On a cutting gantry's carriage, one front plate joins two tool lifts to the carriage's side plates. Measure from the carriage's middle, and up from the beam's underside. The side plates are 15 mm thick, with middles at x = ±207.5, and run from -38 to 632 mm. Each lift's column is 180 mm wide and 25 mm thick, centred at x = ±105, with M8 x 40 screws through it 77 mm either side of its centre at heights of -2, 318 and 638 mm. A lift weighs about 50 kg and sees up to 31 m/s² sideways. After removal, lifts must return to the same place. A sensor block sits on the plate's rear face, midway between them at 585 mm, with M4 screws 68 mm above and below its centre. We build 12 a year in a wet, gritty shop.

Everything on this plate rides on the carriage, so I choose 20 mm 6061 aluminium, laser-cut and anodised. It is 430 mm wide, flush with the side plates' outer faces. It runs from -38 to 675 mm, because the upper column screws at 638 mm lie above the side plates and need metal around them.

The M8 threads go through the full 20 mm. Past the 25 mm column, the 40 mm screws engage 15 mm of them, 1.9 diameters, which suits aluminium. Ten M6 screws hold the plate to the sides.

Four windows of 100 x 220 mm lie behind the columns, between the screw rows. They take out 4.7 kg of 16.6 kg and leave solid bands at every row of column screws.

Screws alone wouldn't bring a lift back to its place. Two 6 mm dowels locate each column, and two more locate the plate on the sides.

The model, in OpenSCAD:

```openscad
// Carriage apron.

$fn = 96;

PIN_D = 6;
SKIRT_LOW = -38;
CARRIAGE_HALF = 215;
SIDE_T = 15;
APRON_PIN_Z = 220;
APRON_T = 20;
APRON_TOP = 675;
APRON_ZS = [-15, 140, 300, 450, 595];
HUB_Z = 585;
HUB_SCREWS = [[0, -68], [0, 68]];
LIFT_X = 105;
LIFT_Z = -92;
COLUMN_SCREWS = [for (x = [-77, 77], z = [90, 410, 730]) [x, z]];
COLUMN_PINS = [[77, 250], [-77, 540]];
CLEAR_6 = 6.6;

APRON_SCREWS = [for (side = [-1, 1], z = APRON_ZS) [side * (CARRIAGE_HALF - SIDE_T / 2), z]];
APRON_PINS = [for (side = [1, -1]) [side * (CARRIAGE_HALF - SIDE_T / 2), APRON_PIN_Z]];

module rounded_rectangle(u, v, radius) {
    offset(r = radius)
        square([u - 2 * radius, v - 2 * radius], center = true);
}

module holes(d, at) {
    for (spot = at)
        translate(spot) circle(d = d);
}

// The apron seen from the front: x across, z up.
module apron_profile() {
    difference() {
        translate([-CARRIAGE_HALF, SKIRT_LOW])
            square([2 * CARRIAGE_HALF, APRON_TOP - SKIRT_LOW]);

        for (side = [-1, 1], z = [160, 480])
            translate([side * LIFT_X, z])
                rounded_rectangle(100, 220, 20);

        holes(CLEAR_6, APRON_SCREWS);
        holes(PIN_D, APRON_PINS);
        translate([0, HUB_Z]) holes(4, HUB_SCREWS);

        for (side = [-1, 1])
            translate([side * LIFT_X, LIFT_Z]) {
                holes(PIN_D, COLUMN_PINS);
                holes(8, COLUMN_SCREWS);
            }
    }
}

rotate([90, 0, 0])
    linear_extrude(height = APRON_T)
        apron_profile();
```
